- Trim for the top of a white bench mixer, around the round well in which sample tubes orbit. It should be dark and not look like a bare flat sheet.
- Datum: the well's axis at bench level; x across, y to the rear, z up.
- The case's top is a cylinder of radius 372, its axis parallel to x at y = -5, z = -275. The trim lies in a recess whose floor has radius 368.5, and ends flush with the case.
- The recess's front edge is an arc of radius 200 about (0, 68.5). Its rear edge is straight at y = 131.3. Both walls have 1° of draft and close in downward: on the midline, the recess's floor runs from y = -131.30 to 131.23. It runs out at the case's sides, x = ±134.
- The well's mouth has a radius of 114.5; the trim must continue its wall.
- Loads: a resting hand, and daily wiping with soap or 70% ethanol.
- 2,000 a year.

The trim is a curved plate with a large hole and a relief on top. Injection moulding in dark ABS gives curve, colour and relief in one shot, and 2,000 a year can carry the tool.

The plate is 3.5 mm thick, which fills the recess up to the case's radius of 372. Its underside is plain, for bonding. The hole is cut to the well's own curved wall, so no step catches liquid. Front and rear edges have 1° of draft, and the side edges are bevelled 2.5 mm wide and 1.8 mm deep.

The trim's edges widen downward while the recess narrows, so the fit is decided at the underside. There the trim is 261.67 mm long on the midline and the recess's floor 262.53 mm, which leaves 0.86 mm of play in all. With the front and rear edges each 0.5 mm further out, the underside would be 262.67 mm long: 0.14 mm too long to drop in, with nothing left for tolerances.

Raised dots, 6 mm across and 1.3 mm high, break up the surface at a pitch of 12.9 x 16.5 mm. Each is part of a ball of radius 4.1 and meets the plate at 47°. Under the dots the plate itself slopes by up to 20°, which makes 67° at the steepest point. The dots therefore still release from a mould that opens straight up, without slides.

The part in FreeCAD (millimetres):

```python
"""Surround."""

import math

import FreeCAD as App
import Part
from FreeCAD import Vector

FAR = 600


def grid(xs, ys):
    return [(x, y) for y in ys for x in xs]


def lean(height, degrees):
    return height * math.tan(math.radians(degrees))


DRAFT = 1
CROWN_Z = 97
ARCH_R = 372
ARCH_Y = -5
ARCH_Z = CROWN_Z - ARCH_R
WELL = [(108, 45), (112.5, 70), (114.5, CROWN_Z)]  # radius and height, floor to rim
SURROUND_T, SURROUND_X, SURROUND_Y, SURROUND_R = 3.5, 133.8, 131.5, 200
DOT_D, DOT_H, DOT_PITCH_X, DOT_PITCH_Y = 6, 1.3, 12.9, 16.5


def bowl():
    rim = [Vector(r, 0, z) for r, z in WELL]
    top = CROWN_Z + 3
    wall = Part.Arc(*rim).toShape()
    rest = Part.makePolygon([rim[2], Vector(rim[2].x, 0, top), Vector(0, 0, top), Vector(0, 0, rim[0].z), rim[0]])
    profile = Part.Face(Part.Wire([wall] + rest.Edges))
    well = profile.revolve(Vector(0, 0, 0), Vector(0, 0, 1), 360)
    return well.rotated(Vector(0, 0, 0), Vector(0, 0, 1), 45)


def surround_plan(grown, draft):
    z0, z1 = CROWN_Z - 37, CROWN_Z + 3
    front = Part.makeCone(
        SURROUND_R + grown + lean(40, draft), SURROUND_R + grown, 40, Vector(0, SURROUND_R - SURROUND_Y, z0)
    )
    back = SURROUND_Y + grown
    side = [(-FAR / 2, z0), (back + lean(40, draft), z0), (back, z1), (-FAR / 2, z1)]
    points = [Vector(-FAR / 2, y, z) for y, z in side]
    block = Part.Face(Part.makePolygon(points + points[:1])).extrude(Vector(FAR, 0, 0))
    return front.common(block)


def dot_places():
    """A grid that leaves the well and the front edge free; where it skips a column, a dot stands half a pitch off."""
    places = grid([DOT_PITCH_X * (i - 9.5) for i in range(20)], [DOT_PITCH_Y * (k - 7.5) for k in range(16)])
    places += grid((-3.5 * DOT_PITCH_X, 3.5 * DOT_PITCH_X), (-7 * DOT_PITCH_Y,))
    return [(x, y) for x, y in places if math.hypot(x, y) > WELL[2][0] + DOT_D and math.hypot(x, y - SURROUND_R + SURROUND_Y) < SURROUND_R - 4]


def make_surround():
    ball = (DOT_D**2 / 4 + DOT_H**2) / (2 * DOT_H)
    sunk = ARCH_R + DOT_H - ball
    half = [(SURROUND_X, ARCH_R - SURROUND_T), (SURROUND_X, ARCH_R - 1.8), (SURROUND_X - 2.5, ARCH_R)]
    outline = half + [(-x, r) for x, r in half[::-1]]
    points = [Vector(x, ARCH_Y, ARCH_Z + r) for x, r in outline]
    profile = Part.Face(Part.makePolygon(points + points[:1]))

    arch, along = Vector(0, ARCH_Y, ARCH_Z), Vector(1, 0, 0)
    surround = profile.rotated(arch, along, -30).revolve(arch, along, 60)
    surround = surround.common(surround_plan(-1.2, DRAFT))  # clears the recess, which narrows downward
    surround = surround.cut(bowl())

    dot = Part.makeSphere(ball, Vector(0, 0, 0), Vector(0, 0, 1), 20, 90, 360)
    dot.translate(Vector(0, 0, sunk))
    dots = []
    for x, y in dot_places():
        angle = math.degrees(math.asin((ARCH_Y - y) / ARCH_R))
        dots.append(dot.rotated(Vector(0, 0, 0), along, angle).translated(Vector(x, ARCH_Y, ARCH_Z)))
    return surround.multiFuse(dots).removeSplitter()


result = make_surround()
Part.show(result)
```
